On top of a quadcopter's 2 mm bottom plate, this part receives two M3 screws that hold an arm from below, and it supports one corner of a circuit board. Take the first screw's axis at the plate's top face as the origin; the second is 8.84 mm away along x.

Both pass through 4.8 mm holes in the plate. The first screw's tip ends 2 mm above the plate, the second's 4 mm above. The board's underside lies 6 mm above the plate at the first axis, where an M3 stud comes down through the board to 2.7 mm above the plate. The plate's edge passes 3.8 mm from the second axis.

The screws are tightened to 0.9 N m with no access from above. If another screw of the arm works loose, one of these can see 90 N. Nothing may protrude below the plate, even where it is 1.8 mm thick. We need 8,000 a year, for outdoor use.

With no access from above, the threads must not turn when the screws do. Putting both in one piece solves that: two pilots, 4.7 mm across, stand in the plate's holes and fix its position and angle. At 1.6 mm long they stay inside the thinnest plate.

I mill it from 6061 bar and anodise it black. The body is a round-ended bar, 6.4 mm wide and 4 mm thick, which keeps 0.6 mm inside the plate's edge. With the pilot, the second screw gets 5.5 mm of thread.

Over the first screw a post, 6 mm across, rises to the board's height of 6 mm. Its thread runs right through. The arm's screw uses 3.5 mm from below and the board's stud about 3 mm from above, with 0.7 mm between their tips. Either can be undone without the other. A 0.3 mm chamfer at the top leads the stud in.

The part in build123d (millimetres):

```python
"""Clamp link. The nut of an arm's two outer screws, located and clocked by its pilots; its post, at the origin, carries the distribution board."""

import math
from build123d import *

THREAD = 3
THREAD_LEAD_IN = 0.3
STACK_PITCH = 30.5  # standard 30.5 x 30.5 M3 flight controller stack
STACK_BOLT = (STACK_PITCH / 2, STACK_PITCH / 2)
OUTER_BOLT = (23, 11)
CLAMP_T, CLAMP_R, CLAMP_CHAMFER = 4, 3.2, 0.3
POST_D, POST_H = 6, 6
PILOT_HOLE_D, PILOT_PLAY, PILOT_L, PILOT_LEAD_IN = 4.8, 0.1, 1.6, 0.1
PILOT_D = PILOT_HOLE_D - PILOT_PLAY
LINK_L = math.dist(STACK_BOLT, OUTER_BOLT)


def from_below(spot, z):
    return Location((*spot, z), (180, 0, 0))


spots = [(0, 0), (LINK_L, 0)]
with BuildPart() as link:
    with BuildSketch():
        with Locations((LINK_L / 2, 0)):
            SlotCenterToCenter(LINK_L, 2 * CLAMP_R)
    extrude(amount=CLAMP_T)
    with BuildSketch(Plane.XY.offset(CLAMP_T)):
        Circle(POST_D / 2)
    extrude(amount=POST_H - CLAMP_T)
    with BuildSketch():
        with Locations(*spots):
            Circle(PILOT_D / 2)
    extrude(amount=-PILOT_L)
    chamfer(link.edges().group_by(Axis.Z)[0], CLAMP_CHAMFER)
    with Locations(*[from_below(spot, -PILOT_L) for spot in spots]):
        CounterSinkHole(THREAD / 2, THREAD / 2 + PILOT_LEAD_IN, PILOT_L + POST_H, 90)
    chamfer(link.faces().sort_by(Axis.Z)[-1].inner_wires()[0].edges(), THREAD_LEAD_IN)

result = link.part
```
